- Right-hand long member of the rack on a robot's deck; it ties the rack together and down.
- Datum: its rear end, which butts on a cross beam; distances run forward along its centre line.
- Rear end: one M8 screw arrives along the axis and reaches 19 mm in.
- Three cross members, 30 × 30 mm, butt on its inner face at 96, 411 and 636 mm, each with an M8 thread in its end.
- An M6 × 40 screw goes down at 341 mm into the hull, and an M6 × 35 at 73 mm into a brace below.
- A handle is screwed on top at 381 and 581 mm (M6); a cable coupler goes on the outside near the rear.
- No screw head at the five through joints may stand proud: leads lie along the rail.
- Loads: about 45 N from each of the two rear cross members; 300 N from the brace.
- Outdoors. Needed: 5 a year.

Slotted 30 mm profile in 6063 matches the cross members' depth, and its slots take the handle and the coupler without further drilling. It is sawn to 661 mm, so it runs 10 mm past the last cross member.

The rear end uses the profile's own core hole, tapped M8 to 22 mm for a screw that reaches 19 mm in.

The through joints need sunk heads. I counterbore 9 mm deep, to the floor of the slot: 14 mm wide for the three M8 screws from the outside, 11 mm for the two M6 from above. An M8 head is 8 mm high and ends 1 mm below the face. It also bears on the solid core; on the 2.1 mm slot lips it would bend them when tightened.

The two directions of drilling make the rail handed. At five a year, that costs a second set-up and no tooling.

The model, in CadQuery:

```python
"""Side rail. It runs along its own x, from the beam to the front."""

import cadquery as cq

CLEAR = {3: 3.4, 4: 4.5, 5: 5.5, 6: 6.6, 8: 9, 10: 11}
CAP_BORE = {3: 6, 4: 8, 5: 9.5, 6: 11, 8: 14}
CLEAT_OFFSET = 6
SIDE_CLEAT_Y = -129  # this places the screws that hold the rack down on the hull
PROFILE_30 = (30, 8.2, 2.1, 16.5, 4.8, 9, 8.1, 6.8)
PROFILE_EDGE, RAIL = 1.2, PROFILE_30[0]
RAIL_END = 185
BEAM_Y = -491
RAIL_START = BEAM_Y + RAIL / 2
CROSS_Y = (-380, -65, 160)
CORE_THREAD = 22
STAY_SCREW_Y = -403


def profile_outline(profile):
    side, slot, lip, room, room_deep, deep, floor, _ = profile
    h = side / 2
    half = [(h - PROFILE_EDGE, h), (slot / 2, h), (slot / 2, h - lip), (room / 2, h - lip), (room / 2, h - room_deep), (floor / 2, h - deep)]
    face = half + [(-u, v) for u, v in half[::-1]]
    return face + [(-v, u) for u, v in face] + [(-u, -v) for u, v in face] + [(v, -u) for u, v in face]


def screw_seats(body, plane, places, d):
    """The screws' heads lie on the floor of a slot, not on its lips."""
    return body.copyWorkplane(plane).pushPoints(places).cboreHole(CLEAR[d], CAP_BORE[d], PROFILE_30[5])


SIDE_RAIL_SEATS = [y - RAIL_START for y in (SIDE_CLEAT_Y - CLEAT_OFFSET, STAY_SCREW_Y)]

rail = (
    cq.Workplane("YZ")
    .polyline(profile_outline(PROFILE_30))
    .close()
    .circle(PROFILE_30[7] / 2)
    .extrude(RAIL_END - RAIL_START)
)
rail = rail.cut(cq.Workplane("YZ").circle(8 / 2).extrude(CORE_THREAD))
rail = screw_seats(rail, cq.Workplane("XZ", origin=(0, -RAIL / 2, 0)), [(y - RAIL_START, 0) for y in CROSS_Y], 8)
rail = screw_seats(rail, cq.Workplane("XY", origin=(0, 0, RAIL / 2)), [(x, 0) for x in SIDE_RAIL_SEATS], 6)

result = rail
```
